- Ties two drive rods to a robot's thigh, one on each side. Six needed a year.
- Datum: axis of the thigh tube, at the rods' height along it. The tube is carbon, 20 mm outside, and may be drilled for a 4 x 26 mm pin.
- Each rod ends in an 8 mm stud square to the tube. The stud's shoulder lies 40.9 mm from the axis and its tip 25.6 mm.
- Each stud turns in two flanged bearings, 8 x 16 x 5 mm with 18 mm flanges 1.1 mm thick, set back to back. A 12 mm clip behind the inner one goes on from the side.
- Load: up to 200 N from each rod, acting 57.9 mm from the axis, in any direction square to its stud. When the leg swings to the side the rod leans, and up to about 80 N of this acts along the stud, either way.
- The bracket must not turn or creep on the tube.
- Free tube length: 150 mm.

The studs' shoulders put the outer bearing flanges at 40.9 mm, so the bracket ends 39.8 mm from the axis on each side. Each end is 10 mm thick, which takes two bearings back to back.

Between each end and the tube I open a window 24 x 16.8 mm. The inner bearing goes in there and the clip slides on. It leaves two strips, each 3 x 22 mm. With 200 N across them they bend to about 30 MPa, well inside what 5052-H32 bears.

The block is 22 mm long on the tube and 30 mm high. The tube's bore is 20.2 mm for glue, and a 4 mm pin through a reamed hole keeps the bracket square to the thigh while the glue sets and afterwards.

Six pieces are milled from solid, with one bearing seat bored in each end.

The part in build123d (millimetres):

```python
"""Rod bracket."""

from build123d import *

LIGHT = 0.01
FIRM = 0.025
GLUE = 0.2
LEAD = 0.4  # lead-in chamfer of bores and shaft ends
DOWEL_D = 4
SMALL, MEDIUM, LARGE = (6, 13, 8.2), (8, 16, 10.6), (12, 21, 14.9)  # F686ZZ, F688ZZ, F6801ZZ: bore, outside, over the inner ring
FLANGE = 1.1
SMALL_SEAT, MEDIUM_SEAT, LARGE_SEAT = (size[1] - LIGHT for size in (SMALL, MEDIUM, LARGE))
PIN_SEAT = DOWEL_D - FIRM
SERVO_T = 36
HORN_H = 7
HALF = SERVO_T / 2  # half a servo's depth
BASE_T = 3
CRANK_T = 8
CRANK_GAP = 1
HIP_ARM_T = 10
REDUCER_Z = HORN_H + CRANK_T + CRANK_GAP  # from a servo's face to its arm
HIP_SERVO_Z = HALF + 2 * BASE_T + SERVO_T
HIP_ARM_Z = HIP_SERVO_Z + REDUCER_Z
YOKE_L = 17
ROD_Z = HIP_ARM_Z - FLANGE - YOKE_L
TUBE_D = 20
BRACKET_L = 22
BRACKET_H = 30
BRACKET_WEB = 3
BRACKET_HALF = ROD_Z - YOKE_L - FLANGE


def facing(at, out):
    """A place on a face, with z pointing out of the metal."""
    return Plane(at, z_dir=out).location


def on_sides(points, half):
    return [facing((x, y, s * half), (0, 0, s)) for s in (1, -1) for x, y in points]


def bore(places, d, depth):
    """Bores with a lead-in."""
    with Locations(*places):
        CounterSinkHole(d / 2, d / 2 + LEAD, depth, 90)


BRACKET_WINDOW = (BRACKET_H - 2 * BRACKET_WEB, BRACKET_HALF - HIP_ARM_T - TUBE_D / 2 - BRACKET_WEB)
BRACKET_WINDOW_Z = BRACKET_HALF - HIP_ARM_T - BRACKET_WINDOW[1] / 2

with BuildPart() as bracket:
    with BuildSketch(Plane.YZ):
        RectangleRounded(BRACKET_H, 2 * BRACKET_HALF, 4)
        with GridLocations(0, 2 * BRACKET_WINDOW_Z, 1, 2):
            RectangleRounded(*BRACKET_WINDOW, 2.8, mode=Mode.SUBTRACT)  # for the inner bearing and the clip
    extrude(amount=BRACKET_L / 2, both=True)
    bore([facing((s * BRACKET_L / 2, 0, 0), (s, 0, 0)) for s in (1, -1)], TUBE_D + GLUE, BRACKET_L - 2 * LEAD)
    bore(on_sides([(0, 0)], BRACKET_HALF), MEDIUM_SEAT, HIP_ARM_T)
    bore([facing((0, BRACKET_H / 2, 0), (0, 1, 0))], PIN_SEAT, BRACKET_H)

result = bracket.part
```
